At each rear corner of a street-sweeping robot an upright joins the chassis to the upper frame. The hopper's hinges hang from a bar between the two uprights. Heights are from the chassis rail's top.

1. Below: a steel rail 38.1 wide, on whose centreline the upright stands.
2. Welded to it: 38.1 mm square bars from the front and from the inside, at 348.5 to 386.6 and again at 688.5 to 726.6. The upper ones end the frame.
3. The hopper puts up to 3 kN downward on the lower inner bar, 71 mm inboard of the upright's centreline. Its fore-and-aft pull goes into the front bar at the same height.
4. Brackets for the body panel are screwed to the front face with M6, at 96.5 and 566.5. They come off for service, and nobody can reach behind them.
5. Rain and road salt; 200 a year.

Everything welded to this upright is 38.1 mm wide, so a 38.1 mm square tube gives flush faces and plain square cuts. I saw it from S235 tube with a 2.5 mm wall, 726.6 mm long, so that it ends level with the top bars.

The hopper's load is the one that counts. If the upright takes the whole moment, 3,000 N × 71 mm = 213 N m, and on a section modulus of 3,690 mm³ that gives 58 MPa.

A 2.5 mm wall is too thin for a lasting M6 thread, and a loose nut can't be held inside the tube. Two 9 mm holes, countersunk to 11 mm, therefore take rivet nuts that lie flush under the brackets. They are drilled in a jig before welding. The tube is coated with the frame, and its open top is plugged.

The part in build123d (millimetres):

```python
"""Rear post. It lies along x, which is the height above the ground: the rail's top is at x = 463.5. Its front face looks toward +y."""

from build123d import *

BEAM = 63.5
TUBE, TUBE_WALL = 38.1, 2.5  # upper frame tube, 1 1/2 inch square
RIVET_NUT = (9, 11, 13)  # hole, countersunk head and length of the M6 rivet nuts in the tubes
SIDES = (-1, 1)  # right, left
TAIL_SCREW_ZS = (915, 1035)
RAIL_Y, RAIL_Z = 460, 400
RAIL_TOP = RAIL_Z + BEAM
TOP_Z = 1152
TOP_TOP = TOP_Z + TUBE
REAR_MOUNT_ZS, MAIN_MOUNT_ZS, FRONT_MOUNT_ZS = (560, 1030), (700, 1030), (575, 760)
STAY_Y = 200
BEARER_SCREWS = [(x, s * RAIL_Y) for x in (-80, 140) for s in SIDES]
STRAP_SCREW_Y = 388
E_DECK_SCREWS = [(x, s * RAIL_Y) for x in (640, 1140) for s in SIDES]
X, Y, Z = Vector(1, 0, 0), Vector(0, 1, 0), Vector(0, 0, 1)


def at(origin, z=Z, x=None):
    """The place whose own z (and x) point these ways."""
    return Plane(origin, x_dir=x or (X if abs(Vector(z).normalized().X) < 0.001 else Z.cross(Vector(z))), z_dir=z).location


def box_tube(length, high=TUBE, wall=TUBE_WALL, nuts=(), start=None):
    """A length of box tube along x, about its middle or from start, with a countersunk hole at each place of a rivet nut."""
    with BuildPart() as part:
        with BuildSketch(Plane.YZ.offset(-length / 2 if start is None else start)):
            RectangleRounded(TUBE, high, 2 * wall)
            RectangleRounded(TUBE - 2 * wall, high - 2 * wall, wall, mode=Mode.SUBTRACT)
        extrude(amount=length)
        if nuts:
            with Locations(*nuts):
                CounterSinkHole(RIVET_NUT[0] / 2, RIVET_NUT[1] / 2, high / 2, 90)
    return part.part


POST_HALF = TUBE / 2
NUT_FACES = {  # where along a tube its rivet nuts sit, and the way that each one faces
    "Rear post": [(z, Y) for z in REAR_MOUNT_ZS], "Main post": [(z, Y) for z in MAIN_MOUNT_ZS], "Front post": [(z, Y * s) for z in FRONT_MOUNT_ZS for s in SIDES],
    "Top rail": [(x, Z) for x, y in BEARER_SCREWS if y > 0], "Deck rail": [(x, Z) for x, y in E_DECK_SCREWS if y > 0], "Tank bar": [(s * STRAP_SCREW_Y, Z) for s in SIDES],
    "Front bar": [(s * STAY_Y, -Y) for s in SIDES], "Upright": [(z, -Y) for z in TAIL_SCREW_ZS]}


def nut_seats(tube):
    return [at(X * x + way * POST_HALF, way) for x, way in NUT_FACES[tube]]


top = TOP_TOP
nuts = nut_seats("Rear post")

result = box_tube(top - RAIL_TOP, nuts=nuts, start=RAIL_TOP)
```
